Design the rear half of the case of a three-pole, 250 A, 400 V load-break switch. The datum is the middle of its back, which lies on an earthed plate; x runs across, y up.

- The front half meets it 37.5 mm out, on the crossbar's axis. Four M4 screws at (±82, ±30) join them.
- The crossbar lies along x: a 13.7 mm journal at the left end, a 31.7 mm drum from x = −32 to the right end. A drive mechanism fills x = −70 to −31.
- Poles at x = −12.5, 22.5 and 57.5. Terminals of 20 × 5 mm leave at top and bottom, centred on the joint. Their 26 mm heads must be held.
- Blades 58 × 14 mm swing 60° from the terminals' line. Rubber buffers stop them.
- Behind each lower terminal stands an arc chute 26 mm wide, whose gas must escape.
- M5 fixings at (±83.5, ±56). Room: 190 × 132 mm.
- 8 kV impulse; 1,000 a year.

The case must insulate, withstand arcs and hold the terminals when they are hot, so it is compression moulded in BMC, a glass-filled polyester that does not melt.

Parting it at the crossbar's axis lets crossbar and terminals be laid in from the front. Each wall across the crossbar has half a bearing: 14 mm at the left end, 32 mm in the other four. Closing the case traps the upper terminals' heads in half-depth seats and the lower ones on the arc chutes.

An open blade's tip reaches 29 × sin 60° + 7 × cos 60° = 28.6 mm behind the axis. The pockets are 34.5 mm deep, so it clears the 3 mm floor by 5.9 mm. Small ribs seat the buffers.

Ribs locate each arc chute, and a 14 mm wide vent lets its gas out at the end. Barriers 4 mm thick at the back and 2.7 mm at the joint run out between the terminals and keep one pole's gas from the next.

Spigots round the screw holes locate the front half, and hexagonal pockets hold the nuts. Walls have 1° of draft; the long screw holes are drilled afterwards.

CAD program (build123d, mm):

```python
"""Switch base 250."""

import math
from collections import namedtuple
from functools import cache
from build123d import *

SIDES = (-1, 1)
DRAFT = 1
FINE_DRAFT = 0.75
FINE_BLEND = 0.5
PLAY, SLIP = 0.2, 0.1  # clearances in moulded or cut holes, and in reamed, broached or keyed ones
RELIEF = 0.7
Spring = namedtuple("Spring", "outside wire coils free fitted")
Frame = namedtuple("Frame", "amps face_w face_h shaft_x outline pole_x pitch half_w half_h room_y bar_w bolt bolt_y lap blade_t knife_deep arc_w spring")
F250 = Frame(amps=250, face_w=130, face_h=81, shaft_x=-16, outline=((-27, 5), (-15, 13), (2, 17.5), (20, 16), (40, 12), (56, 8.5)),
             pole_x=-12.5, pitch=35, half_w=76.5, half_h=65, room_y=40.5, bar_w=20, bolt=8, bolt_y=54, lap=10,
             blade_t=4, knife_deep=17, arc_w=23, spring=Spring(10, 1.2, 2.5, 12, 8.5))
SPLIT, FLOOR_T, WALL = 37.5, 3, 2.5  # the case parts at the crossbar's axis
CASE_WALL, POCKET_R, BAY_HALF, CASE_SCREW_OUT, CASE_SCREW_Y = 3, 1, 19.6, 5.5, 30
FIN_T = 4
BOSS_R = 6
NUT_SEAT = 7
NUT_POCKET = 7.4
SPIGOT_D = 7.6
SPIGOT_H = 2
FOOT_OUT, FOOT_IN, FOOT_W, FOOT_T = 7, 9, 16, 5
BAR_T, HEAD_Y = 5, 31  # a terminal's head is trapped in the case
KNIFE_T = 6
BLADE_W = 14
BUFFER_BACK, BUFFER_TIP, BUFFER_RIB, BUFFER_LIP, BLADE_BUFFER_W = 6, 17.5, 4, 3, 16  # a buffer behind each end of a pair ends the opening snap
BUFFER_SET = 0.2  # the drive spring presses so far into a buffer
CROSSBAR_SWING = 60
DRUM_D = 32
END_JOURNAL_D = 14
END_BEARING = (6.3, 48)
CHUTE_NEAR = 22.4
CHEEK_T = 1.5
ARC_GAP = 1.5
VENT_RIM = 3
VENT_DEEP = 28
MECHANISM_FROM_SHAFT = -34.5
CLEAR = {4: 4.5, 5: 5.5, 6: 6.6, 8: 9, 10: 11}  # holes for screws
CUT = Mode.SUBTRACT
UP = (Align.CENTER, Align.CENTER, Align.MIN)


def outline(corners, z=0):
    """A face through corners (x, y) or (x, y, radius), at level z."""
    points = [c[:2] for c in corners]
    if sum(a[0] * b[1] - b[0] * a[1] for a, b in zip(points, points[1:] + points[:1])) < 0:
        points.reverse()
    with BuildSketch(Plane.XY.offset(z)) as sketch:
        Polygon(*points, align=None)
        for x, y, radius in (c for c in corners if len(c) > 2 and c[2]):
            fillet(sketch.vertices().sort_by_distance((x, y, 0))[0], radius)
    return sketch.sketch


def rect(x0, x1, y0, y1, z=0, r=0):
    return outline([(x0, y0, r), (x1, y0, r), (x1, y1, r), (x0, y1, r)], z)


def centred(w, h, x=0, y=0, z=0, r=0):
    return rect(x - w / 2, x + w / 2, y - h / 2, y + h / 2, z, r)


def rounds(d, z0, z1, at=((0, 0),), mode=Mode.ADD, draft=0):
    """Round bosses or holes from z0 to z1; with draft they narrow towards z1."""
    with BuildSketch(Plane.XY.offset(z0)) as sketch:
        with Locations(*at):
            Circle(d / 2)
    if not draft:
        return extrude(sketch.sketch, z1 - z0, mode=mode)
    radii = (d / 2, d / 2 - abs(z1 - z0) * math.tan(math.radians(draft)))
    with Locations(*[(x, y, min(z0, z1)) for x, y in at]):
        return Cone(*(radii if z1 > z0 else radii[::-1]), abs(z1 - z0), align=UP, mode=mode)


def holes(d, at=((0, 0),)):
    with Locations(*at):
        Hole(d / 2)


def pole_xs(f):
    return [f.pole_x + k * f.pitch for k in range(3)]


def fin_xs(f):
    return [x - f.pitch / 2 for x in pole_xs(f)] + [f.half_w - FIN_T / 2]


def mechanism_x(f):
    return f.shaft_x + MECHANISM_FROM_SHAFT


def head_w(f):
    """Width of a terminal's head, and of the arc chute that stands on it."""
    return f.arc_w + 2 * CHEEK_T


def blade_way(f):
    """Half the width of the way that ribs and arc plates leave for the blades."""
    return KNIFE_T / 2 + f.blade_t + ARC_GAP


def case_screws(f):
    return [(s * (f.half_w + CASE_SCREW_OUT), t * CASE_SCREW_Y) for s in SIDES for t in SIDES]


def foot_screws(f):
    return [(s * (f.half_w + FOOT_OUT), t * (f.half_h - FOOT_IN)) for s in SIDES for t in SIDES]


def pole_room(f, x):
    """A pole's pocket: ribs hold the arc chute at -y and seat the terminal's head at +y."""
    poles, chute, way = pole_xs(f), head_w(f) / 2 + RELIEF + PLAY, blade_way(f)
    near, seat, r = RELIEF + SLIP - CHUTE_NEAR, HEAD_Y - PLAY, POCKET_R
    corners = []
    for s, outermost in zip(SIDES, (poles[0], poles[-1])):
        wide = chute if x == outermost else (f.pitch - CASE_WALL) / 2
        side = [(chute, -f.room_y), (chute, near), (way, near), (way, near + WALL), (wide, near + WALL),
                (wide, seat - WALL), (way, seat - WALL), (way, seat + WALL), (wide, seat + WALL), (wide, f.room_y)]
        corners += [(x + s * u, y, r) for u, y in side[::s]]
    return outline(corners, SPLIT)


def blade_back(out):
    """How far below the crossbar's axis the back of an open blade lies on its buffer, at a depth of out behind the axis."""
    swing = math.radians(CROSSBAR_SWING)
    return (out * math.cos(swing) - BLADE_W / 2 + BUFFER_SET) / math.sin(swing)


BUFFER_HEEL = SPLIT - FLOOR_T - BUFFER_LIP - 2


def along_crossbar(d, x0, x1):
    """Cuts a half bearing in a case half."""
    with Locations(Location(((x0 + x1) / 2, 0, SPLIT), (0, 90, 0))):
        Cylinder(d / 2, x1 - x0, mode=CUT)


def case_half(f, floor_y):
    """Half a case, from its floor to the parting; its arc chutes lie at -y."""
    deep, block_y, (bearing_l, bearing_w) = FLOOR_T - SPLIT, f.room_y + CASE_WALL, END_BEARING
    bay = [(mechanism_x(f) + BAY_HALF, f.room_y), (CASE_WALL - f.half_w, f.room_y), (CASE_WALL - f.half_w, bearing_w / 2), (bearing_l - f.half_w, bearing_w / 2)]
    with BuildPart() as part:
        extrude(centred(2 * f.half_w, 2 * block_y), SPLIT, taper=DRAFT)
        extrude(centred(2 * f.half_w, 2 * floor_y), FLOOR_T, taper=DRAFT)
        for x in fin_xs(f):  # phase barriers
            extrude(centred(FIN_T, 2 * f.half_h, x), SPLIT, taper=DRAFT)
        for x, y in case_screws(f):
            inner, outer = math.copysign(f.half_w - 2, x), x + math.copysign(BOSS_R, x)
            extrude(outline([(inner, y - BOSS_R), (outer, y - BOSS_R, 5), (outer, y + BOSS_R, 5), (inner, y + BOSS_R)]), SPLIT, taper=DRAFT)
        extrude(outline([(x, s * y, POCKET_R) for s in SIDES for x, y in bay[::s]], SPLIT), deep, taper=DRAFT, mode=CUT)
        for x in pole_xs(f):
            extrude(pole_room(f, x), deep, taper=DRAFT, mode=CUT)
            for y, t, high in ((BUFFER_BACK, BUFFER_RIB, -deep - BUFFER_TIP), (-blade_back(BUFFER_HEEL), -WALL, BUFFER_LIP)):  # the buffer's seat
                extrude(rect(x - BLADE_BUFFER_W / 2, x + BLADE_BUFFER_W / 2, y, y + t, FLOOR_T, FINE_BLEND), high, taper=FINE_DRAFT)
            extrude(centred(f.bar_w - 2 * VENT_RIM, 3 * CASE_WALL, x, -f.room_y, SPLIT), -VENT_DEEP, taper=DRAFT, mode=CUT)  # arc vent
            extrude(centred(head_w(f) + 2 * PLAY, 2 * WALL, x, HEAD_Y - PLAY + WALL, SPLIT), -BAR_T / 2, mode=CUT)
            for s in SIDES:
                extrude(centred(f.bar_w + 2 * PLAY, 3 * CASE_WALL, x, s * f.room_y, SPLIT), -BAR_T / 2, mode=CUT)
        along_crossbar(END_JOURNAL_D, -f.half_w, mechanism_x(f))
        along_crossbar(DRUM_D, mechanism_x(f), f.half_w)
    return part.part


def switch_base(f, drilled):
    half = case_half(f, f.half_h)
    with BuildPart() as part:
        add(half)
        for s in SIDES:
            extrude(centred(2 * (f.half_w + 2 * FOOT_OUT), FOOT_W, y=s * (f.half_h - FOOT_IN), r=4), FOOT_T, taper=DRAFT)
        holes(CLEAR[5], foot_screws(f))
        rounds(SPIGOT_D - PLAY, SPLIT, SPLIT + SPIGOT_H, case_screws(f), draft=DRAFT)
        with BuildSketch():
            with Locations(*case_screws(f)):  # pockets for M4 nuts
                RegularPolygon(NUT_POCKET / 2, 6, major_radius=False)
        extrude(amount=NUT_SEAT, taper=DRAFT, mode=CUT)
        if drilled:
            holes(CLEAR[4], case_screws(f))
    return part.part


@cache
def make_switch_base_250(drilled=True):
    return switch_base(F250, drilled)


result = make_switch_base_250()
```
